The fixed half of a drone's outrunner motor carries stator and shaft bearings, and passes 415 N of lift and 22 N m of torque into the housing it stands on. With z = 0 on that housing's top, a 44 mm recess 1.7 mm deep centres it, and M4 screws come up at (±24, ±29.5) mm; two 6003 bearings (35 × 10) sit at z 3 to 13 and 24 to 34 with a loose spacer between them, held against lift by a 35 × 1.5 bore circlip, and a 22 mm cap on the shaft turns below them, a 44 mm flange above them from z 38.5. The stator, with a 44 mm bore, 116 mm outside and 22 mm high, starts at z 13, its coils 3.5 mm lower; a plug 26 × 8 mm passes down at x −34, and the 132 mm rotating bell begins at z 8.5. Cooling air must get in from outside; 800 are wanted yearly.

Stator and bearings must share one axis, or the magnet gap runs uneven. So the base is turned from 6061, with bearing bore and stator seat cut in one chucking.

A central post does both jobs: 35 mm N7 inside for the bearings, 44 mm outside for the stator, which rests on a 50 mm shoulder at z 13. The post's wall is 4.5 mm, and 3.5 mm behind the circlip groove. The lower bearing stands on a lip with a 31 mm bore, which lets the shaft's cap turn freely.

Around the post the floor is only 3 mm thick. Four bosses of 9 mm rise from it to z 8, so each M4 screw gets 8 mm of thread, and they end 1.5 mm below the coils.

The outside widens as a cone to 130 mm, just inside the bell's diameter. Thirty-six slots, 5 mm wide and 3 mm deep, are milled through its rim and let air in under the stator.

The model, in CadQuery:

```python
"""Motor base. The housing's top, z = 0 in the brief, lies at z = 55 here."""

import cadquery as cq

BOX_TOP = 55
OVAL_X = 24
POD_BOLT_Y = 29.5
PHASE_X = -34
PHASE_SLOT = (26, 8)
PILOT_D, PILOT_H = 44, 1.5
BASE_FLOOR, BASE_RIM, BASE_DISH_D, BASE_FOOT_D, BASE_D, BASE_CONE_Z = 58, 63, 110, 114, 130, 61
BASE_VENTS, BASE_VENT_W, BASE_VENT_Z, BASE_BOSS_D = 36, 5, 60, 9
POST_D, POST_FOOT_D, POST_TOP, LIP_D = 44, 50, 92.5, 31
BEARING = (17, 35, 10)  # 6003
BEARING_Z = (BASE_FLOOR, 79)
BEARING_TOP = BEARING_Z[1] + BEARING[2]
BORE_GROOVE = (37, 1.6)  # DIN 472 35
STATOR_Z = 68


def signs(x, y):
    return [(sx * x, sy * y) for sx in (1, -1) for sy in (1, -1)]


POD_BOLTS = signs(OVAL_X, POD_BOLT_Y)

BASE_UNDERSIDE = [
    (PILOT_D / 2 - 0.525, BOX_TOP - PILOT_H),
    (PILOT_D / 2 - 0.025, BOX_TOP - PILOT_H + 0.5),
    (PILOT_D / 2 - 0.025, BOX_TOP),
    (BASE_FOOT_D / 2, BOX_TOP),
    (BASE_D / 2, BASE_CONE_Z),
    (BASE_D / 2, BASE_RIM),
]
BASE_POST = [
    (POST_FOOT_D / 2, STATOR_Z),
    (POST_D / 2 - 0.025, STATOR_Z),
    (POST_D / 2 - 0.025, POST_TOP - 0.6),
    (POST_D / 2 - 0.625, POST_TOP),
]
BEARING_SEAT_R = BEARING[1] / 2 - 0.01  # N7
BASE_BORE = [
    (BEARING_SEAT_R + 0.5, POST_TOP),
    (BEARING_SEAT_R, POST_TOP - 0.5),
    (BEARING_SEAT_R, BASE_FLOOR),
    (LIP_D / 2, BASE_FLOOR),
    (LIP_D / 2, BOX_TOP - PILOT_H),
]

dish = [(BASE_DISH_D / 2, BASE_RIM), (BASE_DISH_D / 2, BASE_FLOOR), (POST_FOOT_D / 2, BASE_FLOOR)]
base = (
    cq.Workplane("XZ")
    .polyline(BASE_UNDERSIDE + dish + BASE_POST + BASE_BORE)
    .close()
    .revolve(360, (0, 0, 0), (0, 1, 0))
)

groove = cq.Workplane("XY", origin=(0, 0, BEARING_TOP)).circle(BORE_GROOVE[0] / 2).extrude(BORE_GROOVE[1])
vents = (
    cq.Workplane("XY", origin=(0, 0, BASE_VENT_Z))
    .polarArray((BASE_DISH_D + BASE_D) / 4, 0, 360, BASE_VENTS)
    .rect(BASE_D - BASE_DISH_D, BASE_VENT_W)
    .extrude(BASE_RIM - BASE_VENT_Z)
)
bosses = (
    cq.Workplane("XY", origin=(0, 0, BASE_FLOOR))
    .pushPoints(POD_BOLTS)
    .circle(BASE_BOSS_D / 2)
    .extrude(BASE_RIM - BASE_FLOOR)
)
bolt_holes = (
    cq.Workplane("XY", origin=(0, 0, BOX_TOP))
    .pushPoints(POD_BOLTS)
    .circle(4 / 2)
    .extrude(BASE_RIM - BOX_TOP)
)
phase_slot = (
    cq.Workplane("XY", origin=(PHASE_X, 0, BOX_TOP))
    .slot2D(*PHASE_SLOT, angle=90)
    .extrude(BASE_FLOOR - BOX_TOP)
)

result = base.cut(groove).cut(vents).union(bosses).cut(bolt_holes).cut(phase_slot)
```
